- Joins a robot's steel mast to its plastic torso and two-piece skirt. 200 a year.
- Datum: mast axis and the plate's top face; y rearward.
- Mast: 31.75 mm square steel tube, 2 mm wall, its outer corners rounded to 4 mm.
- Skirt's inner rim: 88.7 mm to each side, 80.7 ahead, 64.7 behind.
- The torso stands on top, with M4 threads at (±66, −38) and (±66, 22).
- The front skirt's flange lies 3 mm below the top face, with 5 mm holes at (±34, −58).
- The rear skirt has an upright apron, 50 mm wide, front face at y = 47, with holes at x = ±13, 54 mm down. It must come off with a straight driver through an opening in the back, whose upper edge is 41 mm down.
- Three leads pass at (−34, 22), in a grommet for a 20 mm hole.
- Loads: a few kilograms of shell, and knocks.

The rear skirt sets the shape. A vertical screw there couldn't be reached from the back, so I bend a tongue down from the plate, 50 mm wide and 63 mm deep. Its two M4 threads face straight at the opening. A notch 3.5 mm wide on each side of the tongue frees the bend from the rim.

The rest is flat. The outline follows the skirt's inner rim with 0.7 mm of play, so the plate also holds the thin shell in shape. The mast passes through a close square hole, which locates the plate for welding. The torso gets four 4.5 mm clearance holes, and the front flange two M4 threads, screwed from below.

Steel, because it is welded to a steel mast. At 3 mm it holds an M4 thread and still bends cleanly at a 3 mm inside radius. One laser-cut blank with one bend needs no tooling of its own.

The model, in CadQuery:

```python
"""Waist plate. Welded round the mast: the torso stands on it, and both halves of the skirt are screwed to it.
Here z is the height over the floor: the plate's top face lies at 971.2."""

import math
import cadquery as cq

SKIRT_WALL = 4.25
BOND = 0.2
DRAFT = 2.5  # of formed halves, at their seam
HEM_Z = 25
WAIST_Z = 972
RIVET_HEAD_T = 1
SKIRT_TOP = WAIST_Z + BOND - RIVET_HEAD_T  # level with the waist plate, on which the rivet nuts' heads stand
WAIST_PLAY = 0.7
WAIST_WAY = (-34, 22)
TORSO_SCREWS = [(s * 66, y) for y in (-38, 22) for s in (1, -1)]
WAIST_SCREWS = [(s * 34, -58) for s in (1, -1)]  # of the skirt's front half, from below
TONGUE_W, TONGUE_Y, TONGUE_Z, TONGUE_RELIEF = 50, 47, 908, 3.5  # bent down from the waist plate: its rear face and its tip
TONGUE_SCREWS = [(s * 13, 917) for s in (1, -1)]  # of the rear half: level, and in plain view when the hatch is off
SKIRT = [(-10, 245, 247, 247), (HEM_Z, 248, 250, 250), (80, 252, 254, 254), (145, 252, 254, 254), (250, 245, 248, 248), (400, 223, 227, 227), (560, 189, 194, 194),
         (700, 154, 159, 159), (795, 129, 133, 135), (865, 111, 113, 114), (900, 102, 102, 96), (935, 96, 92, 78), (WAIST_Z, 93, 85, 69), (1005, 92, 82, 66)]
DECK_T = 3.04
MAST_W = 31.75
MAST_WALL = 2
GROMMET_HOLE = 20


def spaced(fine, count):
    """count + 1 points at even steps along a fine line of points."""
    run = [0]
    for a, b in zip(fine, fine[1:]):
        run.append(run[-1] + math.dist(a, b))
    points, i = [], 0
    for k in range(count + 1):
        s = run[-1] * k / count
        while i < len(run) - 2 and run[i + 1] <= s:
            i += 1
        part = (s - run[i]) / (run[i + 1] - run[i])
        points.append(tuple(a + (b - a) * part for a, b in zip(fine[i], fine[i + 1])))
    return points


def arch(half, high, count=14):
    """Half a section, from -half over high to half, leaning in by the draft."""
    fine = []
    for k in range(361):
        c, s = math.cos(k * math.pi / 360), math.sin(k * math.pi / 360)
        fine.append((-c * (half - math.tan(math.radians(DRAFT)) * high * s), high * s))
    return spaced(fine, count)


TONGUE_ROOT = TONGUE_Y - 2 * DECK_T - TONGUE_RELIEF


def waist_floor():
    """It fills the skirt's rim, but for the notch that the tongue leaves."""
    half, front, rear = (size - SKIRT_WALL - WAIST_PLAY for size in next(row for row in SKIRT if row[0] == WAIST_Z)[1:])
    rim = [(x, -y) for x, y in arch(half, front, count=12)] + [(-x, y) for x, y in arch(half, rear, count=12)[1:]]
    top = cq.Workplane("XY", origin=(0, 0, SKIRT_TOP))
    outline = top.moveTo(*rim[0])
    for k in range(0, len(rim) - 1, 2):
        outline = outline.threePointArc(rim[k + 1], rim[k + 2])
    floor = (
        outline.close()
        .pushPoints(TORSO_SCREWS).circle(4.5 / 2)
        .pushPoints([WAIST_WAY]).circle(GROMMET_HOLE / 2)
        .pushPoints(WAIST_SCREWS).circle(4 / 2)  # M4
        .extrude(-DECK_T)
    )
    mast = top.rect(MAST_W + 0.2, MAST_W + 0.2).extrude(-DECK_T).edges("|Z").fillet(2 * MAST_WALL)
    notch = (
        top.center(0, TONGUE_ROOT + rear / 2)
        .rect(TONGUE_W + 2 * TONGUE_RELIEF, rear)
        .extrude(-DECK_T)
        .edges("|Z").fillet(DECK_T / 2)
    )
    return floor.cut(mast).cut(notch)


tongue = (
    cq.Workplane("YZ")
    .moveTo(TONGUE_ROOT, SKIRT_TOP)
    .lineTo(TONGUE_Y - 2 * DECK_T, SKIRT_TOP)
    .tangentArcPoint((2 * DECK_T, -2 * DECK_T))
    .lineTo(TONGUE_Y, TONGUE_Z)
    .lineTo(TONGUE_Y - DECK_T, TONGUE_Z)
    .lineTo(TONGUE_Y - DECK_T, SKIRT_TOP - 2 * DECK_T)
    .tangentArcPoint((-DECK_T, DECK_T))
    .lineTo(TONGUE_ROOT, SKIRT_TOP - DECK_T)
    .close()
    .extrude(TONGUE_W / 2, both=True)
)

tongue_bores = (
    cq.Workplane("XZ", origin=(0, TONGUE_Y, 0))
    .pushPoints(TONGUE_SCREWS)
    .circle(4 / 2)  # M4
    .extrude(DECK_T + 1)
)

result = waist_floor().union(tongue).cut(tongue_bores)
```
